A sweeper shaft at the nose of a small robot draws game discs off the floor. A round rubber belt drives it from a shaft above. This pulley sits on the sweeper shaft.

- Belt: 3 mm round rubber, fitted a fifth stretched. It should grip in normal running and slip if a disc jams.
- The driving pulley measures 30 mm at the belt's middle and turns at 200 rpm. The sweeper must turn at 300.
- Shaft: 3.175 mm square steel, its axis 25.4 above the floor.
- A disc 13 mm thick passes underneath, and the pulley must not touch it.
- On the shaft it sits between a spacer and a washer, each 8 mm across, with 6.35 between them. Both are acetal and loose on the shaft. Beyond the spacer is a sprocket that turns with the shaft; beyond the washer is a fixed ABS beam.
- Indoors, dusty; 50,000 a year.

Running 1.5 times as fast as a 30 mm pulley means 20 mm at the belt's middle. The flanges then end at a radius of 11.5, which is 13.9 above the floor and 0.9 over the disc.

A belt this lightly stretched needs help to grip, so the groove is a 40 degree V. Stretched by a fifth, the belt thins from 3 to 2.74, so it meets the flanks with its middle at radius 9.76 and its underside at 8.4. The groove's floor lies at 8.0: the belt wedges on the flanks, with 0.4 under it for its tension to draw it deeper. That tension alone makes the flanks pinch it. The driving pulley has the same groove, so the sweeper runs 1 % fast where the belt first touches the flanks, and 2 % fast if it sinks to the floor of both grooves. It remains a friction drive, so a jam can still slip it.

I mould it in acetal, which is tough and wears well. On the acetal spacer and washer it would slide poorly, as like on like wears and squeaks. But the spacer lies between two parts that turn together, and the loose washer can turn with the pulley and rub on the ABS beam instead. Two slides in the mould form the groove. Hub and rim are 6.15 wide, for 0.2 of play in the 6.35 space, with a 2 mm web between them to avoid a thick lump. The 3.2 square bore flares at both mouths.

The model, in CadQuery:

```python
"""Small pulley. The shaft's axis is z, and z = 0 is the middle of the pulley's width."""

import math
import cadquery as cq

PITCH = 12.7
LAYER = PITCH / 2  # thickness of a beam
WEB = 2.0
RIM = 1.2
BORE_DRAFT = 0.6
LEAD_IN = 0.3
SOCKET, HUB = 3.2, 7.6  # a snug fit on the plated shaft: it turns 0.7 degrees each way at most
END_PLAY = 0.2  # in all, between the spacer and the washer
SMALL_PULLEY = 20.0
BELT = 3.0
GROOVE_ANGLE, GROOVE_DEPTH, BELT_SQUEEZE = 40, 3.5, 0.1


def square_bore():
    """The bore for a kit shaft: straight through the layer about z = 0, with a lead-in at both mouths."""
    land = LAYER / 2 - LEAD_IN
    mouth = SOCKET + 2 * (LEAD_IN + LEAD_IN * math.tan(math.radians(BORE_DRAFT)))
    lead_in = (
        cq.Workplane("XY", origin=(0, 0, land))
        .rect(SOCKET, SOCKET)
        .workplane(offset=LEAD_IN)
        .rect(mouth, mouth)
        .loft(ruled=True)
    )
    return cq.Workplane("XY").box(SOCKET, SOCKET, 2 * land).union(lead_in).union(lead_in.mirror("XY"))


diameter = SMALL_PULLEY

flank, side, tip = math.radians(GROOVE_ANGLE / 2), (LAYER - END_PLAY) / 2, (diameter + BELT) / 2
floor, rim = tip - GROOVE_DEPTH, tip - GROOVE_DEPTH - RIM
half_groove = lambda r: (BELT - BELT_SQUEEZE) / 2 / math.cos(flank) + (r - diameter / 2) * math.tan(flank)
half = [
    (floor, half_groove(floor)),
    (tip, half_groove(tip)),
    (tip, side),
    (rim, side),
    (rim, WEB / 2),
    (HUB / 2, WEB / 2),
    (HUB / 2, side),
    (0, side),
]
wheel = (
    cq.Workplane("XZ")
    .polyline(half + [(r, -z) for r, z in reversed(half)])
    .close()
    .revolve(360, (0, 0, 0), (0, 1, 0))
    .cut(square_bore())
)

result = wheel
```
